Datum: centre of the underside; x across, y rearward, z up, mm.
- Floor and both ends of a rescue robot's sealed tub (IP65). Loaded robot 87 kg; the underside slides over rubble.
- Room: 450 x 800 x 150. Welded side walls fill x ±222 to ±225; their lips, 3 thick, turn in to x ±197 at z 145 and are mitred at the corners.
- Lid gasket seats at z 145; M5 screws at x 0, ±120, y ±369.
- Welded inner walls, 4 thick, centred at x ±168; 30 long tabs at y 0, ±250.
- M5 floor studs: electronics (±132, -325), (±132, -121), (±58, -210); battery (±131, 130), (±131, 240).
- Front wall: resistor studs M5, x ±108, z 62.
- Both ends: M4 latch screws, x ±133.5, ±156.5, z 120.
- Rear wall (x, z): openings 22.3 at (-80, 92), (0, 92); 20.3 at (80, 92); 12.3 at (-80, 54). Guard's tabs, 4 x 30 upright, at x ±120, z 82.
- 25 a year.

The bottom must slide over rubble and stay tight, so I want no seam across it. One strip of 3 mm aluminium 5052-H32, laser-cut and folded, makes floor, ends and gasket lips. It is 444 mm wide and fits between the side walls.

Each end starts with a chin that rises 25 mm over 47 mm, about 28°, so that an obstacle meets a ramp and not an upright edge. The lips at the top turn 28 mm inward. That puts the lid's screws 18 mm from the outside and gives the gasket a flat seat. Their corners are mitred to meet the side walls' lips.

The slots for the welded walls have 0.2 mm play all round, so the tabs locate them without a fixture. Lid and latch holes are sized for closed press nuts (6.4 and 5.4 mm), which keep water out. Cut edges that a hand meets are broken by 0.3 mm, when the blank is brushed before folding. Above z 135.4 the corners' edges stay square, as they are welded shut and dressed. The lips' free edges at y ±359 are broken all the same: a hand meets them with the lid off, and a break that stopped at z 135.4 would leave them sharp. The side walls' lips need the same 0.3 mm at x ±197, which I ask of their designer.

CAD program (build123d, mm):

```python
"""Tub floor."""

import math
from build123d import *

CLEARANCE, TUB_W, TUB_L, TUB_H = 80, 450, 774, 145
TUB_T, TUB_R, CHIN_L, CHIN_H = 3, 4, 47, 25
LIP, LIP_INSET, MITRE_GAP, BEND_RELIEF = 28, 18, 0.3, 1.6  # seat of the gasket
WALL_X, WALL_T, WALL_TABS, TAB_L, TAB_PLAY = 166, 4, (-250, 0, 250), 30, 0.2  # inner walls, tabbed into the floor
GUARD_BAY, SWITCH_Z = 80, 92  # each switch has a bay of the guard to itself
PANEL = {"release": (-GUARD_BAY, SWITCH_Z), "isolator": (0, SWITCH_Z), "charge": (GUARD_BAY, SWITCH_Z), "vent": (-GUARD_BAY, 54)}  # rear wall
PANEL_D = {"release": 22.3, "isolator": 22.3, "charge": 20.3, "vent": 12.3}
GUARD_W = 244
GUARD_Z = 30
GUARD_H = 104
END_SCREWS = [(120 * k, end * (TUB_L / 2 - LIP_INSET)) for end in (-1, 1) for k in (-1, 0, 1)]
LATCH_X = 145
LATCH_Z = 200
LATCH_PITCH = 23
LATCH_HOLES = [side * LATCH_X + k * LATCH_PITCH / 2 for side in (1, -1) for k in (1, -1)]
BATTERY_Y = 185
STUD_PITCH = (262, 110)
RESISTOR_Z = 62
RESISTOR_PITCH = 216
PLATE_Y = -223
PLATE_PITCH = (264, 204)
MIDDLE_STUDS = ((116, 0), (0, 13))
CLINCH = {4: (5.4, 7.9, 2), 5: (6.4, 8.7, 2)}  # shank, body, height
EDGE_BREAK = 0.3  # of cut edges that a hand meets: flat plates are chamfered, small ones tumbled, and large blanks brushed before they are folded
DOWN = (Align.CENTER, Align.CENTER, Align.MAX)


def grid(pitch, middle=(0, 0)):
    return sorted({(middle[0] + a * pitch[0] / 2, middle[1] + b * pitch[1] / 2) for a in (-1, 1) for b in (-1, 1)})


def beside(points, gap):
    """The line that runs at a distance to the left of the given one."""
    points = [Vector(p) for p in points]
    lefts = [Vector(a.Y - b.Y, b.X - a.X).normalized() for a, b in zip(points, points[1:])]
    return [p + (m + n) * gap / (1 + m.dot(n)) for p, m, n in zip(points, [lefts[0], *lefts], [*lefts, lefts[-1]])]


def outline(plane, points, radius=0, corners=None):
    """A polygon whose corners, or the numbered ones, are rounded."""
    with BuildSketch(plane) as sketch:
        Polygon(*points, align=None)
        for k in (corners or range(len(points))) if radius else ():
            fillet(sketch.vertices().sort_by_distance(Vector(points[k]))[0], radius)
    return sketch.sketch


def bent(plane, points, thickness, radius):
    """Bent sheet seen end-on; the metal lies to the left of the points."""
    face, back = [Vector(p) for p in points], beside(points, thickness)
    with BuildSketch(plane) as sketch:
        Polygon(*face, *back[::-1], align=None)
        for before, here, after, behind in zip(face, face[1:], face[2:], back[1:]):
            left = (here - before).cross(after - here).Z > 0
            fillet(sketch.vertices().sort_by_distance(here)[0], radius + thickness * left)
            fillet(sketch.vertices().sort_by_distance(behind)[0], radius + thickness * (not left))
    return sketch.sketch


def holes(plane, points, diameter, depth):
    """Holes that enter the piece in hand at the plane."""
    with Locations(*[plane * Pos(*p) for p in points]):
        Cylinder(diameter / 2, depth, align=DOWN, mode=Mode.SUBTRACT)


def windows(plane, points, size, depth, radius=0):
    """Rectangular openings that enter the piece in hand at the plane."""
    with BuildSketch(plane) as sketch, Locations(*points):
        RectangleRounded(*size, radius) if radius else Rectangle(*size)
    extrude(sketch.sketch, -depth, mode=Mode.SUBTRACT)


def break_edges(part, thickness, size, below=math.inf):
    """The outline and the cut-outs of the sheet in hand, on both of its faces, up to a height; round holes are drawn as cut."""
    faces = {}
    for face in part.faces():
        for edge in face.edges():
            faces.setdefault(edge, []).append(face)
    rims = [edge for edge, pair in faces.items() if not edge.is_closed and abs(edge.length - thickness) > 0.01 and (edge @ 0.5).Z < below
            and pair[0].normal_at(edge @ 0.5).dot(pair[-1].normal_at(edge @ 0.5)) < 0.5]
    chamfer(rims, size)


def level(z):
    return Plane.XY.offset(z)


TUB_SECTION = [(-TUB_L / 2 + LIP, TUB_H), (-TUB_L / 2, TUB_H), (-TUB_L / 2, CHIN_H), (-TUB_L / 2 + CHIN_L, 0)]
TUB_SECTION += [(-y, z) for y, z in TUB_SECTION[::-1]]
TUB_BEND = TUB_R + TUB_T
LIP_ROOT = TUB_H - TUB_BEND - BEND_RELIEF - 1  # above it the reliefs and mitres are welded shut and dressed
TAB_SLOT = (WALL_T + 2 * TAB_PLAY, TAB_L + 2 * TAB_PLAY)
PLATE_STUDS = grid(PLATE_PITCH) + grid(*MIDDLE_STUDS)
FRONT_WALL, REAR_WALL = Plane.XZ.offset(TUB_L / 2), Plane((0, TUB_L / 2, 0), (-1, 0, 0), (0, 1, 0))


def mitre_cut(side, end, keep):
    """Plan of what one wall loses at a top corner, where two lips meet in a mitre."""
    x, y, gap = TUB_W / 2 - TUB_BEND, TUB_L / 2 - TUB_BEND, MITRE_GAP
    points = [(x + LIP, y), (x, y), (x - LIP, y - LIP), (x + LIP, y - LIP)] if keep == "end" else [(x, y), (x, y - gap), (x - LIP, y - gap - LIP), (x - LIP, y)]
    return outline(level(TUB_H - TUB_BEND), [(side * a, end * b) for a, b in points])


edge = EDGE_BREAK

with BuildPart() as part:
    extrude(bent(Plane.YZ, TUB_SECTION, TUB_T, TUB_R), TUB_W / 2 - TUB_T, both=True)
    for side, end in grid((2, 2)):
        extrude(mitre_cut(side, end, "end"), TUB_BEND, dir=(0, 0, 1), mode=Mode.SUBTRACT)
    holes(level(TUB_H), END_SCREWS, CLINCH[5][0], TUB_T)
    holes(level(TUB_T), [(x, PLATE_Y + y) for x, y in PLATE_STUDS], 5, TUB_T)
    holes(level(TUB_T), grid(STUD_PITCH, (0, BATTERY_Y)), 5, TUB_T)
    windows(level(TUB_T), [(side * (WALL_X + WALL_T / 2), y) for side in (1, -1) for y in WALL_TABS], TAB_SLOT, TUB_T)
    windows(REAR_WALL, grid((GUARD_W - WALL_T, 0), (0, GUARD_Z + GUARD_H / 2)), TAB_SLOT, TUB_T)
    holes(FRONT_WALL, grid((RESISTOR_PITCH, 0), (0, RESISTOR_Z)), 5, TUB_T)
    for wall in (FRONT_WALL, REAR_WALL):
        holes(wall, [(x, LATCH_Z - CLEARANCE) for x in LATCH_HOLES], CLINCH[4][0], TUB_T)
    for name, (x, z) in PANEL.items():  # each fitting brings its own sealing washer
        holes(REAR_WALL, [(-x, z)], PANEL_D[name], TUB_T)
    if edge:
        break_edges(part, TUB_T, edge, LIP_ROOT)
        lip_edges = part.edges().filter_by(Axis.X).filter_by(lambda e: abs(abs((e @ 0.5).Y) - TUB_L / 2 + LIP) < 0.01)
        chamfer(lip_edges, edge)  # a hand meets them with the lid off

result = part.part
```
